Conductor at the heart of a 12 kV cable bushing. Resin is cast round it, and the finished bushing leads one phase through the wall of a gas tank. z = 0 on the wall's outer face, plus is outward.

- 630 A continuous, 20 kA for 4 s.
- Outer end: face at z 125, flush with the tip of an EN 50181 type C cone, with an M16 thread at least 29 mm deep for the cable lug.
- Inner end: face at z -96, bare in SF6 from z -85. A copper bar 8 mm thick lies on it, held by an M12 bolt that reaches 19 mm in.
- A brass screen tube, 45 mm inside and close to earth potential, surrounds it in the resin from z -25 to 37. The resin between takes 75 kV impulses.
- Plugging and unplugging must not shift it along the resin.
- Nine to a unit, 2700 a year.

The diameter is a balance between current and insulation. At Ø25 the weakest section, round the M16 thread, is 491 - 201 = 290 mm², so 630 A gives 2.2 A/mm². Towards the screen 10 mm of resin remain. A 75 kV impulse then puts 75 / (12.5 × ln(22.5 / 12.5)) = 10 kV/mm on the rod's surface. A thicker rod would leave less resin.

I turn it from ETP copper, 221 mm long, and silver plate it for the two bolted joints.

Two round grooves, 1.5 mm deep, key it in the resin against push and pull. They lie at z -60 and 80, both outside the screen's length, so the rod is smooth where the field is strongest. They also stay about 2 mm clear of the bottoms of the tapped holes.

The M16 thread is 34 mm deep and the M12 thread 26 mm, so neither screw bottoms.

The part in CadQuery (millimetres):

```python
"""Bushing rod."""

import math
import cadquery as cq

CONE_THREAD = 16
CONE_DEEP = 29
BUSHING_OUT = 125
BUSHING_IN = 96
ROD_D = 25
ROD_GROOVES, ROD_THREADS = (-60, 80), (26, CONE_DEEP + 5)
PITCH = {3: 0.5, 4: 0.7, 5: 0.8, 6: 1, 8: 1.25, 10: 1.5, 12: 1.75, 13.16: 1.337, 14: 1.5, 16: 2, 22: 1.5}  # of the threads; 13.16 is G1/4


def turn(*profile):
    """A profile of (radius, z) revolved about z."""
    return cq.Workplane("XZ").polyline(profile).close().revolve(360, (0, 0, 0), (0, 1, 0))


def tapped(d, mouth, end):
    """A blind tapped hole on the z axis; the core hole runs on for the tap."""
    way, core = math.copysign(1, end - mouth), round(d - PITCH[d] + 0.01, 1) / 2
    floor = end + 2 * way * PITCH[d]
    return turn((0, mouth), (d / 2, mouth), (d / 2, end), (core, end), (core, floor), (0, floor + way * core * math.tan(math.radians(20))))


# grooves key it in the resin
grooves = (
    cq.Workplane("XZ")
    .pushPoints([(ROD_D / 2 + 1.5, z) for z in ROD_GROOVES])
    .circle(3)
    .revolve(360, (0, 0, 0), (0, 1, 0))
)

conductor = (
    cq.Workplane("XY", origin=(0, 0, -BUSHING_IN))
    .circle(ROD_D / 2)
    .extrude(BUSHING_IN + BUSHING_OUT)
    .faces("<Z")
    .edges()
    .fillet(1)
    .cut(grooves)
    .cut(tapped(12, -BUSHING_IN, ROD_THREADS[0] - BUSHING_IN))
    .cut(tapped(CONE_THREAD, BUSHING_OUT, BUSHING_OUT - ROD_THREADS[1]))
)

result = conductor
```
